We need the piece that carries one end of a drive module's roll axis on a hull-cleaning crawler. It sits between two side plates whose inner faces are 80 mm apart, and also keeps them at that distance.

Datum: the roll axis, midway between the plates, in the plane of the plates' holes. Each plate has 9 mm holes 26 mm above and below the axis and a 6 mm pin hole on it. M8 screws reach 10 mm past the plate, pins 10 mm. A bush 30 mm outside and 21 mm long, with a flange of 38 x 3 mm, is pressed in from the inner side; the back of its flange lies 11 mm from the datum plane.

A motor's underside is 39 mm above the axis. In a fall arrest the bush passes on 4 kN across the axis and 5 kN along it at once. Salt water, grit. 600 a year.

The block is a bush seat and a spacer in one, so I mill it from 6061 as an 80 x 72 x 22 mm plate, in one setting for the bore and a turn for each side. The 80 mm width spaces the side plates. The 72 mm height gives the screws at ±26 mm 10 mm of metal beyond their axes, and stays 3 mm under the motor.

The 22 mm thickness puts the inner face 11 mm from the holes and covers the 21 mm bush. The 30 mm bore has a 0.5 mm lead-in on the side where the bush enters.

Each side has two M8 threads, 13 mm deep, and a 6 mm hole for a pin that lines the bore up with its partner. The combined 6.4 kN over four M8 screws of 36.6 mm² is 44 MPa in shear, pins not counted.

Between the threads little metal works, so I cut a notch 40 mm wide and 14 mm deep from top and bottom. That leaves 7 mm round the bore.

The model, in CadQuery:

```python
"""Pivot block. In place, y runs up and z along the roll axis, toward the inner side; UP and DOWN below mean along z."""

import cadquery as cq

SIDES = (-1, 1)
LEAD_IN = 0.5
PITCH = {8: 1.25}  # ISO metric coarse
HALF_W = 40
PLATE_PIN_D = 6
PIVOT_T = 22
PIVOT_H = 72
PIVOT_SCREW = 26
ROLL_BUSH_D = 30


def tap(body, face, points, d, depth):
    """A blind thread over its tap drill."""
    pitch = PITCH[d]
    for dia, deep in ((d, depth), (round(d - pitch + 0.01, 1), depth + 2 * pitch)):
        body = body.faces(face).workplane(origin=(0, 0, 0)).pushPoints(points).hole(dia, deep)
    return body


notches = (
    cq.Workplane("XY")
    .pushPoints([(0, s * PIVOT_H / 2) for s in SIDES])
    .box(HALF_W, 28, PIVOT_T)
    .edges("|Z")
    .fillet(8)
)

block = (
    cq.Workplane("XY")
    .box(2 * HALF_W, PIVOT_H, PIVOT_T)
    .edges("|Z")
    .fillet(2)
    .cut(notches)
    .faces(">Z")
    .workplane(origin=(0, 0, 0))
    .cskHole(ROLL_BUSH_D, ROLL_BUSH_D + 2 * LEAD_IN, 90)
)

for face in ("<X", ">X"):
    block = tap(block, face, [(k * PIVOT_SCREW, 0) for k in SIDES], 8, 13)
    block = block.faces(face).workplane(origin=(0, 0, 0)).hole(PLATE_PIN_D, 12)

result = block
```
